- A lid for the service opening at the root of a robot's forearm. It is removed to reach the screws of a drive.
- Datum: the flat seat round the opening, and its axis.
- The seat lies in a pocket 71 mm in diameter. A tool swings past, so lid and screw heads may stand at most 4.5 mm above the seat. Button heads are 1.65 mm high.
- Below the seat is a bore of 68.6 mm, 2.2 mm deep, with a 20° lead-in 1.1 mm long.
- Two lugs at the bore's floor have M3 threads on a 56 mm circle, opposite each other.
- The joint must keep out dust and splashes, using an O-ring of 1.5 mm cord.
- No outside load. The forearm is painted.
- Yearly need: 800.

Only 4.5 mm of height is free above the seat. The lid takes 1.8 mm of it, the screw heads 1.65 and the washers under them 0.5, so 0.55 mm stays clear.

I seal it radially in the bore, because a flat gasket would need more screws than two to press it evenly. The spigot is 66.3 mm in diameter, which leaves 1.15 mm for the 1.5 mm cord: a squeeze of 0.35 mm. A 68.4 mm shoulder pushes the ring past the bore's lead-in, and a short taper at the spigot's end helps the ring on. The two screw holes lie inside the ring, and nothing in the lid seals them, so each screw has a nylon washer, 0.5 mm thick, under its head.

The spigot stands on the bore's floor, metal on metal, so the rim stays 0.2 mm off the seat. The nylon under the heads creeps, so thread locker keeps the screws from working loose.

A plain lid would have nothing to lift it out by: the O-ring holds it, and there is only 0.5 mm round it in the pocket and 0.2 mm under its rim. So it has a blind M3 thread in the middle of its top, 2.5 mm deep, by which one of its own screws can pull it. Its hole, 2.5 mm wide and 3.3 mm deep, must be milled flat: the lid is 4 mm thick there, and a drill's point, 0.75 mm long, would come through.

The disc is laser-cut from 4 mm 5052-H32, stepped on a mill and flipped there for the thread. A mould would not pay for so plain a piece at 800 a year. It is tumbled, then painted like the surface round it, with the spigot and the thread in its top masked.

CAD program (build123d, mm):

```python
"""Heel lid. z = 0 is the underside of its rim, 0.2 mm above the seat; z points outward."""

import math
from dataclasses import dataclass
from build123d import *

CLEARANCE = {2: 2.4, 2.5: 2.7, 3: 3.4, 6: 6.6}
RECESS = 9
CASING_FLANGE = 4.5
CASING_WALL = 3
PLATE = 3
LIP = 1
WAVE_SPRING = 1.5
CAM_HUB = 5
OUTPUT_FLANGE = 4.5
OUTPUT_BOSS = 9
FRONT_MOUTH = 2
TUBE_WALL = 1.5
TUBE_SKIM = 0.2
BRAKE_LENGTH = 14
FLANGE_SCREWS = (90, 270)
DISC = 1
READ_HEAD, FEELER = 0.9, 0.5
DISC_GAP = READ_HEAD + FEELER
RING_FLOAT = 1
SHORT_POST = 6
LONG_POST = 8
BOARD = 1.6
WEB = 6  # flange of a link
COVER_GAP = 0.2
COVER_SINK, COVER_LAND = 2.2, 0.7  # the bore for its spigot
SEAL_RAMP = 20
SPIGOT_RAMP = 0.6
COVER_STEP, COVER_STEP_PLAY = 0.3, 0.2  # the shoulder that pushes the O-ring past the bore's lead-in: depth under the seat, play on the diameter
COVER_GLAND = 1.15


@dataclass(frozen=True)
class Size:
    """The sizes of one two-axis module."""
    gear: int
    band: float
    band_width: float  # from the housing to the link
    barrel: float  # from the crossing of the axes to the end of the barrel
    stem: float  # to the end of the stem
    back: float  # to the end of the cap
    split: float  # to the cap's seam
    blend: float
    cover: float
    cover_round: float
    cover_circle: float
    race: float
    race_width: float
    race_screws: int
    race_screw_length: int
    hat: float
    spline: float
    spline_width: float
    pitch: float
    link_screws: tuple  # in each quarter turn
    stator: float
    stator_bore: float
    stack: float
    winding: float
    rotor_bore: float
    journal: float
    bearing: float
    bearing_width: float
    inner_seal: float
    nose: float
    outer_seal: float
    seal_width: float
    tube: float
    brake: float
    pilot: float
    bracket_spot: float
    wave: tuple  # washer behind the rear bearing: bore, sheet, free height, N/mm

    race_circle = property(lambda s: s.race - 6)
    spline_circle = property(lambda s: s.spline - {20: 8}.get(s.gear, 6))
    brake_circle = property(lambda s: s.brake - 6)
    casing = property(lambda s: s.stator + 2 * CASING_WALL)
    tail = property(lambda s: s.journal - 1)
    opening = property(lambda s: s.spline_circle + 9.5)
    collar = property(lambda s: s.band + 0.5)
    lead_radius = property(lambda s: (s.stator + s.stator_bore) / 4)
    bracket_at = property(lambda s: (s.spline_circle / 2 - 3, -1))
    lug_circle = property(lambda s: s.band - 17)
    tube_bore = property(lambda s: s.tube - 2 * TUBE_WALL)
    tube_seat = property(lambda s: s.tube - TUBE_SKIM)
    shaft_bearing = property(lambda s: (s.journal, s.bearing, s.bearing_width))
    wave_d = property(lambda s: s.bearing - 0.4)
    preload = property(lambda s: (s.wave[2] - WAVE_SPRING) * s.wave[3])
    cover_bore = property(lambda s: s.cover - 2 * COVER_LAND)
    cover_spigot = property(lambda s: s.cover_bore - 2 * COVER_GLAND)
    z_snap = property(lambda s: CASING_FLANGE + s.bearing_width)
    z_seal = property(lambda s: s.z_snap + 2.5)
    z_hat = property(lambda s: CASING_FLANGE + PLATE)
    z_race = property(lambda s: s.z_hat + s.hat + s.race_width)
    z_spline = property(lambda s: s.z_race + 1 + s.spline_width)
    z_cam = property(lambda s: s.z_spline - s.spline_width - CAM_HUB)
    z_nose = property(lambda s: s.z_spline + s.seal_width + 1.5)
    z_link = property(lambda s: s.z_spline + OUTPUT_FLANGE)
    z_web = property(lambda s: s.z_link + WEB)
    z_rim = property(lambda s: RECESS + s.band_width)
    z_stack = property(lambda s: CASING_FLANGE - 2 - s.winding - s.stack)
    z_wall = property(lambda s: s.z_stack - s.winding - 1)
    z_back = property(lambda s: s.z_wall - s.bearing_width - WAVE_SPRING - LIP)
    z_brake = property(lambda s: s.z_back - BRAKE_LENGTH)
    z_board = property(lambda s: s.z_brake - LONG_POST)
    z_motor_disc = property(lambda s: s.z_board + DISC_GAP + DISC)
    z_output_disc = property(lambda s: s.z_board - BOARD - DISC_GAP - DISC)
    z_spider = property(lambda s: s.z_board - BOARD - SHORT_POST)
    z_tail = property(lambda s: s.z_motor_disc + LIP + RING_FLOAT)
    z_end = property(lambda s: s.z_spider - LIP)
    z_tube = property(lambda s: s.z_link + OUTPUT_BOSS - FRONT_MOUTH - 0.2)


MEDIUM = Size(gear=17, band=85, band_width=10.5, barrel=62.5, stem=100, back=64.5, split=35, blend=19, cover=70, cover_round=4, cover_circle=56,
              race=80, race_width=16, race_screws=12, race_screw_length=35, hat=3, spline=60, spline_width=6.5, pitch=43, link_screws=(22.5, 45, 67.5),
              stator=60, stator_bore=43, stack=10, winding=4.5, rotor_bore=33, journal=20, bearing=32, bearing_width=7,
              inner_seal=35, nose=18, outer_seal=26, seal_width=4, tube=14, brake=56, pilot=34, bracket_spot=15, wave=(26.4, 0.35, 2.7, 38))
HEEL_LID = 4
PULL_THREAD, PULL_HOLE = 2.5, 3.3  # depths of the blind M3 thread by which a screw pulls the lid, and of its hole, milled flat
UP = (Align.CENTER, Align.CENTER, Align.MIN)


def circle(d, angles):
    return [(d / 2 * math.cos(math.radians(a)), d / 2 * math.sin(math.radians(a))) for a in angles]


def level(z, at=Location()):
    """A face that looks along +z of a frame."""
    return Plane(at * Pos(0, 0, z))


def bores(face, points, d, depth, mode=Mode.SUBTRACT):
    """Plain holes into a face; a negative depth goes the other way."""
    with BuildSketch(face) as holes:
        with Locations(*points):
            Circle(d / 2)
    extrude(holes.sketch, amount=-depth, mode=mode)


def corners(profile):
    """Points (radius, z) of a profile of (diameter, z) or (diameter, z, chamfer)."""
    plain = [Vector(p[0] / 2, p[1]) for p in profile]
    points = []
    for k, p in enumerate(profile):
        ends = [plain[k] + (q - plain[k]).normalized() * p[2] for q in (plain[k - 1], plain[(k + 1) % len(plain)])] if len(p) > 2 else [plain[k]]
        points += [(e.X, e.Y) for e in ends]
    return points


def half_section(profile, at=Location()):
    with BuildSketch(Plane(at * Plane.XZ.location)) as half:
        with BuildLine():
            Polyline(*corners(profile), close=True)
        make_face()
    return half.sketch


def flare(length):
    """What an O-ring's lead-in of this length takes off a diameter."""
    return 2 * length * math.tan(math.radians(SEAL_RAMP))


def cover_spigot_profile(s):
    """Shoulder, seat and lead-in for the O-ring; z = 0 is the link's seat."""
    step = s.cover_bore - COVER_STEP_PLAY
    return [(0, COVER_GAP), (step, COVER_GAP), (step, -COVER_STEP), (s.cover_spigot, -COVER_STEP), (s.cover_spigot, SPIGOT_RAMP - COVER_SINK),
            (s.cover_spigot - flare(SPIGOT_RAMP), -COVER_SINK), (0, -COVER_SINK)]


s = MEDIUM
with BuildPart() as lid:
    Cylinder(s.cover / 2, HEEL_LID - COVER_SINK - COVER_GAP, align=UP)
    revolve(half_section(cover_spigot_profile(s), Pos(0, 0, -COVER_GAP)), Axis.Z)
    bores(level(HEEL_LID), circle(s.cover_circle, FLANGE_SCREWS), CLEARANCE[3], 2 * HEEL_LID)  # sealed by a 0.5 mm nylon washer under each head
    top = level(HEEL_LID - COVER_SINK - COVER_GAP)
    bores(top, [(0, 0)], 3, PULL_THREAD)
    bores(top, [(0, 0)], 2.5, PULL_HOLE)

result = lid.part
```
